- Keeps dirt out of a brake coupling head while it is uncoupled; holds no pressure.
- Datum: pivot axis and the steel ear that the cover turns on, height 0.
- Pivot pin 6 mm. A plate 10.5 mm above the ear limits the lift.
- Coil spring 9.8 mm across round the pin, fitted between 2 and 10.5 mm; it presses with 11 N.
- Rubber seal: axis 36.8 mm from the pivot, 28.5 mm across, top at 3.2 mm.
- Steel face round the seal: top at 0.5 mm; the cover swings over it.
- Fixed coding stud beyond the cup's path: axis 59.5 mm from the pivot, 6 mm across, top at 2 mm.
- Closed position set by a fixed post, 6 mm across, 12.3 mm from the pivot, 72 degrees from the line to the seal, 5.5 mm high.
- Lifted and swung by a gloved hand, by more than 90 degrees; on closing it should ride up over the seal by itself.
- Supply-line colour red; -40 to +80 °C, sun, salt; 100,000 a year.

Two places must touch at once: the heel on the ear and the cup on the seal. I make the inside of the cup a cone, 31.2 mm wide at its mouth, so that it settles on the seal's edge all round. The pin's eye is short and flares from 6.4 to 7.2 mm, which lets the cover rock until both touch.

The cup's rim lies 0.75 mm above the ear, so it has to rise 2.45 mm to pass the seal. The hub is 7.5 mm high and leaves 3 mm of lift under the plate. A fin beside the arm carries a ramp 2.6 mm high that climbs the seal on closing. The fin's root meets the post.

It is injection moulded in red PA6, with walls of about 2 mm, 3 mm round the spring, and a rib behind the ramp where a solid lump would sink. Everything opens along the pin, so the mould needs no slides.

The part in CadQuery (millimetres):

```python
"""Dust cover."""

from math import cos, hypot, radians, sin, sqrt, tan
import cadquery as cq

PIVOT = (26, 26)
WALL = 2
CUP_R, CUP_MOUTH_R, CUP_FLOOR_R, CUP_DEPTH, RIM_Z, RIM_H = 18.4, 15.6, 11.2, 6.5, 0.75, 1.5  # closed, the cone lies on the seal and the heel on the ear
HUB_R, HEEL_R, HUB_H, ARM_Y, ARM_RELIEF, RAMP_H, FIN_X = 8.4, 6.8, 7.5, -6.7, 0.6, 2.6, 26
FIN = [(3, 7.5), (8.5, 11.3), (12.5, 14), (25, 22), (46, 25.5), (49.7, 21.5)]
FIN_SOLE = [FIN[0], FIN[1], (12.5, 9.5), (27.5, 18.7), (48, 21.5), (49.7, 21)]
EYE_R, SPRING_POCKET_R = (3.2, 3.6), 5.4  # the short, flared eye lets the cover rock on its heel


def polar(radius, angle, about=(0, 0)):
    return about[0] + radius * cos(radians(angle)), about[1] + radius * sin(radians(angle))


REACH = hypot(*PIVOT)


def rounded(points, rounds, radius):
    """A polygon rounded at the points listed by index."""
    sketch = cq.Sketch().polygon([*points, points[0]])
    for i in rounds:
        corner = cq.selectors.NearestToPointSelector((*points[i], 0))
        sketch = sketch.vertices(corner).fillet(radius).reset()
    return sketch


def turned(points, rounds=(), radius=0):
    """A solid of revolution about Z from (radius, height) points, rounded at those listed by index."""
    section = rounded(points, rounds, radius)
    return cq.Workplane("XZ").placeSketch(section).revolve(360, (0, 0, 0), (0, 1, 0))


def web_outline(fin):
    points = [(0, 0), (4, ARM_Y + 1), (REACH, ARM_Y + 1), polar(CUP_R - 0.9, 15, (REACH, 0)), *fin[::-1]]
    return rounded(points, [points.index(fin[3])], 12)


ROOT_R = 2  # the round between the hub and the arm's outer side
ROOT = (sqrt((HUB_R + ROOT_R) ** 2 - (ARM_Y - ROOT_R) ** 2), ARM_Y - ROOT_R)


def hub_outline(z, inset):
    """The hub with its rounded root and the first stretch of the arm."""
    radius = HUB_R - inset
    scale = radius / (HUB_R + ROOT_R)
    inner = polar(radius, -36)  # lies within the arm
    return (
        cq.Workplane("XY", origin=(0, 0, z))
        .moveTo(ROOT[0], ARM_Y + inset)
        .lineTo(HUB_R + 2, ARM_Y + inset)
        .lineTo(HUB_R + 2, inner[1])
        .lineTo(*inner)
        .threePointArc((-radius, 0), (ROOT[0] * scale, ROOT[1] * scale))
        .tangentArcPoint((ROOT[0], ARM_Y + inset), relative=False)
        .close()
        .val()
    )


def arm_outline(z, inset):
    x0, x1 = ROOT[0] + 0.5, REACH - CUP_FLOOR_R + 2 - inset
    y0, y1 = ARM_Y + inset, ARM_Y + WALL + 0.4 - inset
    corners = [(x0, y0), (x1, y0), (x1, y1), (x0, y1)]
    return cq.Wire.makePolygon([cq.Vector(x, y, z) for x, y in corners], close=True)


def drafted(start, end, angle):
    """The hub and arm, narrowing from the height start to the height end."""
    inset = abs(end - start) * tan(radians(angle))
    hub, arm = [
        cq.Workplane(obj=cq.Solid.makeLoft([outline(start, 0), outline(end, inset)], True))
        for outline in (hub_outline, arm_outline)
    ]
    return hub.union(arm)


floor, top, relief = RIM_Z + CUP_DEPTH, RIM_Z + RAMP_H, RIM_Z + ARM_RELIEF

cover = drafted(top, RIM_Z, 1).faces("<Z").edges().fillet(0.8)
cover = cover.union(drafted(top, HUB_H, 1))

# the fin's edge is a ramp that rides up over the seal
ramp = (
    cq.Workplane("XY", origin=(0, 0, RIM_Z))
    .placeSketch(web_outline(FIN_SOLE), web_outline(FIN).moved(cq.Location(cq.Vector(0, 0, RAMP_H))))
    .loft(ruled=True)
)
cover = cover.union(ramp)

# rib behind the ramp
rib = (
    cq.Workplane("XY", origin=(0, 0, top))
    .polyline([(x, y + 1) for x, y in FIN[:5]] + [(x, y - WALL - 0.6) for x, y in FIN[4::-1]])
    .close()
    .extrude(WALL)
    .intersect(cq.Workplane("XY", origin=(0, 0, top)).placeSketch(web_outline(FIN)).extrude(WALL))
)
cover = cover.union(rib)

# the arm's sole runs out into the cup's rim
sole = (
    cq.Workplane("XZ")
    .polyline([(HUB_R, RIM_Z), (HUB_R, 0), (REACH, 0), (REACH, RIM_Z), (FIN_X, relief), (REACH - CUP_R, relief)])
    .close()
    .extrude(REACH, both=True)
)
cover = cover.cut(sole)

cup = turned([(0, RIM_Z), (CUP_R, RIM_Z), (CUP_R, RIM_Z + RIM_H), (CUP_R - 1.8, RIM_Z + WALL), (CUP_FLOOR_R + 1, floor + 1.6), (0, floor + 1.6)], [1, 4], 1.2)
mouth = turned([(0, RIM_Z), (CUP_MOUTH_R, RIM_Z), (CUP_FLOOR_R, floor), (0, floor)], [2], 0.6)
cover = cover.union(cup.translate((REACH, 0, 0))).cut(mouth.translate((REACH, 0, 0)))

heel = turned([(0, 0), (HEEL_R - 0.3, 0), (HEEL_R, RIM_Z), (0, RIM_Z)])
eye = turned([(0, 0), (EYE_R[0], 0), (EYE_R[1], WALL), (SPRING_POCKET_R, WALL), (SPRING_POCKET_R + 0.1, HUB_H), (0, HUB_H)], [3], 0.3)
cover = cover.union(heel).cut(eye)

result = cover
```
